- Carries the spray electronics and the flow meter on the front of a drone's HDPE tank, without piercing it.
- Datum: middle of the circuit board; x across, y up, z forward from the tank's face at its centre line. The face falls back by 2% to each side.
- Board: 140 × 52 mm, screws at (±42, 8). Leads leave its lower edge at x = 0, ±18, ±36 and ±56, and its sides at y = 15. They are plugged in from the front.
- Flow meter with valves, 0.36 kg: screws at (±39, −96).
- A flat lid closes the board's space; its screws are at (±79, 0).
- All screws are 2.9 mm, for plastics.
- Up to 2 g; daily hosing; chemical mist.
- 20,000 a year.

Screws into the tank would leak, so the panel is welded on, and that settles the material: HDPE, like the tank.

Two ribs on the back, 2 mm wide and 76 mm long, do the welding. They stand about 2.1 mm proud: 0.6 mm for the face's fall at x = ±32, 0.5 mm of air behind the panel's middle, and 1 mm to melt. Ribs of 1.1 mm would only just touch the face, with nothing left to melt. A stop in the welding jig keeps the 0.5 mm of air. Together they give 304 mm² of weld. The meter and valves pull with only 7 N at 2 g.

The board sits in an open box, 150 × 62 × 22 mm, with 2.6 mm walls. A 92 mm wide, 2.5 mm plate runs down from it to hold the meter. Posts carry board and meter 5.5 mm off the plate. Four rests, 2 mm thick, 6 mm long and as high as the posts, back the board's lower edge between its sockets, at (±9, −22) and (±46, −22). The plugs go in there, some 30 mm below the board's two screws: with nothing behind the edge, a push of 30 N would pry at the screws with about 220 N (30 × (30 − 3.6) / 3.6) and bend the board.

The leads pass through seven notches in the lower wall and one in each side. All are open to the front, so a plugged lead drops in before the lid goes on, and the mould needs no slides. Water that gets in can run out through the lower notches. But the box keeps neither hose water nor mist off the board, which carries 52 V: the notches are 14 mm wide, and the leads don't fill them. So the board and its plugs are sealed themselves.

The board's designer is asked to have it potted up to its sockets. The potting needs a mould of its own: in the box, the resin would run out through the notches, whose floors are level with the board's back. The resin may stand 3 mm off the back and 1 mm past the edges, where the box leaves 5.5 mm and 2.1 mm. It leaves bare a 9 mm circle at each screw hole, on both sides, and 3 × 7 mm on the back at each rest; no copper may lie there.

Between board and lid there are 12.4 mm, too little for most sealed plugs, so the plugs are plain. Once all are in, and before the lid goes on, the fitter covers each plug, from the resin to its wires, with neutral-cure silicone that doesn't run. Whoever unplugs a lead later must seal it again. Without the potting and the silicone, the sprayer must not be used.

The part in FreeCAD (millimetres):

```python
"""Spray panel. Welded to the tank's front: the spray board's box, and the seat of the flow meter. y is the height from the box's middle, z points forward from the plate's back, which is 0.5 mm in front of the tank's face."""

import math
import FreeCAD as App
import Part
from FreeCAD import Vector

SIDES = (1, -1)
Z = Vector(0, 0, 1)
TANK_FRONT = 112
CROWN = 0.02
PANEL_Y = 112.5
PANEL_LOW = 214
BOX = (150, 62, 22)
BOX_Z = 320
METER_Z = 244
SPRAY_HOLES = [(s * 42, 8) for s in SIDES]
LID_SCREW_X = 79
METER_SCREWS = [(s * 39, -20) for s in SIDES]
SPRAY_SOCKETS = dict(left_pump=56, left_valve=36, level=18, meter=0, main=-18, right_valve=-36, right_pump=-56)


def outline(w, h, r, at, z, inset=0.0):
    """A closed rectangular wire at height z, with corner radius r, moved inward by inset."""
    x, y = w / 2 - inset, h / 2 - inset
    corners = ((-1, -1), (1, -1), (1, 1), (-1, 1))
    if not r:
        points = [Vector(at[0] + s * x, at[1] + t * y, z) for s, t in corners]
        return Part.makePolygon(points + points[:1])
    r = max(r - inset, 0.4)
    arcs = []
    for (s, t), start in zip(corners, (180, 270, 0, 90)):
        centre = Vector(at[0] + s * (x - r), at[1] + t * (y - r), z)
        angles = [math.radians(start + a) for a in (0, 45, 90)]
        arcs.append([centre + Vector(r * math.cos(a), r * math.sin(a), 0) for a in angles])
    edges = []
    for here, after in zip(arcs, arcs[1:] + arcs[:1]):
        edges.append(Part.Arc(*here).toShape())
        edges.append(Part.LineSegment(here[-1], after[0]).toShape())
    return Part.Wire(edges)


def pad(w, h, z0, z1, r=0, at=(0, 0), draft=1.0, inset=0.0):
    """A rectangular block that narrows from z0 to z1 by the draft angle."""
    end_inset = inset + abs(z1 - z0) * math.tan(math.radians(draft))
    return Part.makeLoft([outline(w, h, r, at, z0, inset), outline(w, h, r, at, z1, end_inset)], True, True)


def boss(d, z0, z1, at=(0, 0), draft=1.0):
    """A round boss or core pin, d across at z0, that narrows toward z1."""
    h = abs(z1 - z0)
    return Part.makeCone(d / 2, d / 2 - h * math.tan(math.radians(draft)), h, Vector(*at, z0), Vector(0, 0, z1 - z0))


def disc(d, z0, z1, at=(0, 0)):
    return Part.makeCylinder(d / 2, z1 - z0, Vector(*at, z0))


PANEL_T, SPRAY_BOARD_Z, WELD_RIB_X = 2.5, 8, 32
WELD_MELT = 1  # the ribs are moulded this much higher, to melt into the tank's face
BOARD_RESTS = [(s * x, -22) for s in SIDES for x in (9, 46)]  # between the sockets, where the plugs are pushed in

(w, h, deep), low = BOX, PANEL_LOW - BOX_Z
meter = [(x, y + METER_Z - BOX_Z) for x, y in METER_SCREWS]

# the box, the plate below it and the lid's screw bosses, whose seams lie inside the box's walls
lid_boss = boss(8.4, 0, deep, (-LID_SCREW_X, 0))
panel = pad(w, h, 0, deep, 4).fuse(
    [pad(92, -low, 0, PANEL_T, 6, (0, low / 2)), lid_boss, lid_boss.rotated(Vector(0, 0, 0), Z, 180)]
    + [pad(3.6, 4, 0, deep, at=(s * (w / 2 + 0.2), 0)) for s in SIDES]
).removeSplitter()
panel = panel.cut(pad(w, h, deep, PANEL_T, 4, inset=2.6))

# screw bosses, board rests and weld ribs
rib_end = TANK_FRONT - PANEL_Y - CROWN * (WELD_RIB_X - 1) - WELD_MELT
panel = panel.fuse(
    [boss(7.4, 1, SPRAY_BOARD_Z, p) for p in SPRAY_HOLES + meter]
    + [pad(2, 6, 1, SPRAY_BOARD_Z, at=p) for p in BOARD_RESTS]
    + [pad(2, 76, 0, rib_end, at=(s * WELD_RIB_X, -16)) for s in SIDES]
).removeSplitter()

# screw holes
panel = panel.cut(
    [disc(2.3, 0, SPRAY_BOARD_Z, p) for p in SPRAY_HOLES + meter]
    + [boss(d, z, deep - 8, (s * LID_SCREW_X, 0), 0.6) for s in SIDES for d, z in ((2.4, deep), (4.2, 0))]
)

# openings for the sockets and in the sides
panel = panel.cut(
    [pad(14, 10, deep + 1, SPRAY_BOARD_Z, at=(x, -h / 2)) for x in SPRAY_SOCKETS.values()]
    + [pad(10, 14, deep + 1, SPRAY_BOARD_Z, at=(s * w / 2, 15)) for s in SIDES]
)

result = panel
Part.show(result)
```
